Below the piston of a small air cylinder in a prosthetic knee, we want a rod that guides it and clamps it to the piston rod above. Datum: the underside of the piston's crown. The crown is 2.5 mm thick with a 6.5 mm bore. The piston rod stands on it, with a 6.5 mm socket 3 mm deep, then an M6 thread down to 12 mm.

At the top of the stroke, a dry bush, bore 8.03 mm and 8 mm long, has its middle 30.5 mm below the datum. The stroke is 24.5 mm. When the knee settles back under the wearer's weight, the crown rises 1 mm above this top. At its lowest, the crown is 2 mm above the bush's housing and 37 mm above the cylinder's floor. The bush pushes sideways with 205 N when the crown is at the top. Condensation is possible; 400 a year.

Guiding and clamping share one axis, so I make them one turned piece. A 6.48 mm pilot, 5 mm long, passes through the crown into the socket and lines up all three pieces. Above it an M6 stud clamps them. At 5 N m it pulls 4.2 kN, or 240 MPa in the 4.7 mm thread relief.

The flange under the crown is 11 mm across and 1.2 mm thick, which leaves 0.8 mm above the bush's housing at the bottom. The stem is ground to 7.98 mm and ends 36 mm below the crown. It reaches 1.5 mm past the bush at the top of the stroke, and stops 1 mm above the floor at the bottom. When the wearer's weight lifts the crown 1 mm further, 0.5 mm is left; the foot's 1 mm taper then starts 0.5 mm inside the bush, which still guides over 7.5 mm.

The side load bends the stem by 205 N × 29.3 mm = 6 N m at the flange, or 120 MPa; an R0.5 fillet eases that corner. Stainless 420 resists damp, and its running surface is induction hardened. A 4 mm hex socket in the foot tightens it. Threadlocker on thread and pilot keeps the joint from working loose, and seals the crown's bore against air.

The model, in FreeCAD:

```python
"""Tail rod."""

from math import cos, pi, radians, sin, tan

import FreeCAD as App
import Part
from FreeCAD import Vector

AXLE_PLAY = 0.02
LEAD = 0.3
WELL_FLOOR = 29
TAIL_D = 8
BUSH_H = 8
PISTON_TOP = 85
PISTON_CROWN = 2.5
TAIL_PILOT_D, TAIL_PILOT_H, TAIL_STUD, TAIL_FLANGE_D, TAIL_FLANGE_H, TAIL_KEY, TAIL_KEY_DEPTH = 6.5, 5, 13, 11, 1.2, 4, 3
TAIL_RELIEF_D, TAIL_RELIEF_W, TAIL_BLEND, TAIL_THROUGH = 4.7, 1.6, 0.5, 1.5
GUIDE_H = 27

Z = Vector(0, 0, 1)


def turned(points):
    """The solid turned about z from a closed outline of (radius, z) points."""
    wire = Part.makePolygon([Vector(r, 0, z) for r, z in points + points[:1]])
    return Part.Face(wire).revolve(Vector(0, 0, 0), Z, 360)


def bore(mouth, d, depth, point, lead):
    """A hole from its mouth upward, with a drill point of that angle and a lead-in."""
    tip = d / 2 / tan(radians(point / 2))
    return turned([(0, mouth), (d / 2 + lead, mouth), (d / 2, mouth + lead), (d / 2, mouth + depth), (0, mouth + depth + tip)])


def half_section(outline):
    """The half section of a turned piece from its (diameter, z) outline."""
    return [(0, outline[0][1]), *[(d / 2, z) for d, z in outline], (0, outline[-1][1])]


def chamfered(d, foot, top, edge=LEAD):
    return [(d - 2 * edge, foot), (d, foot + edge), (d, top - edge), (d - 2 * edge, top)]


def groove(inner, outer, foot, width):
    """A square groove about z."""
    base = Vector(0, 0, foot)
    return Part.makeCylinder(outer / 2, width, base).cut(Part.makeCylinder(inner / 2, width, base))


def key_socket(top, across, depth):
    r = across / 2 / cos(pi / 6)
    corners = [Vector(r * cos(i * pi / 3), r * sin(i * pi / 3), top) for i in range(6)]
    hexagon = Part.Face(Part.makePolygon(corners + corners[:1]))
    return hexagon.extrude(Vector(0, 0, -depth))


TAIL_BUSH_FOOT = WELL_FLOOR + GUIDE_H - BUSH_H
TAIL_FOOT = TAIL_BUSH_FOOT - TAIL_THROUGH - PISTON_TOP + PISTON_CROWN
TAIL = [(TAIL_D - 1.2, TAIL_FOOT), (TAIL_D - AXLE_PLAY, TAIL_FOOT + 1), (TAIL_D - AXLE_PLAY, -TAIL_FLANGE_H), (TAIL_FLANGE_D, -TAIL_FLANGE_H), (TAIL_FLANGE_D, 0),
        (TAIL_PILOT_D - AXLE_PLAY, 0), (TAIL_PILOT_D - AXLE_PLAY, TAIL_PILOT_H - 0.5), (6, TAIL_PILOT_H), *chamfered(6, 0, TAIL_STUD, 0.65)[2:]]
KEY_PLAY, CHIP_ROOM = 0.02, 0.6  # of a broached key socket


def make_tail_rod():
    tail = turned(half_section(TAIL))
    rims = [e for e in tail.Edges if isinstance(e.Curve, Part.Circle) and abs(e.CenterOfMass.z + TAIL_FLANGE_H) < 0.01]
    tail = tail.makeFillet(TAIL_BLEND, [min(rims, key=lambda e: e.Curve.Radius)])
    tail = tail.cut(groove(TAIL_RELIEF_D, TAIL_FLANGE_D, TAIL_PILOT_H, TAIL_RELIEF_W))
    tail = tail.cut(bore(TAIL_FOOT, TAIL_KEY, TAIL_KEY_DEPTH + CHIP_ROOM, point=118, lead=0.5))
    tail = tail.cut(key_socket(TAIL_FOOT + TAIL_KEY_DEPTH, TAIL_KEY + KEY_PLAY, TAIL_KEY_DEPTH))
    return tail


result = make_tail_rod()
Part.show(result)
```
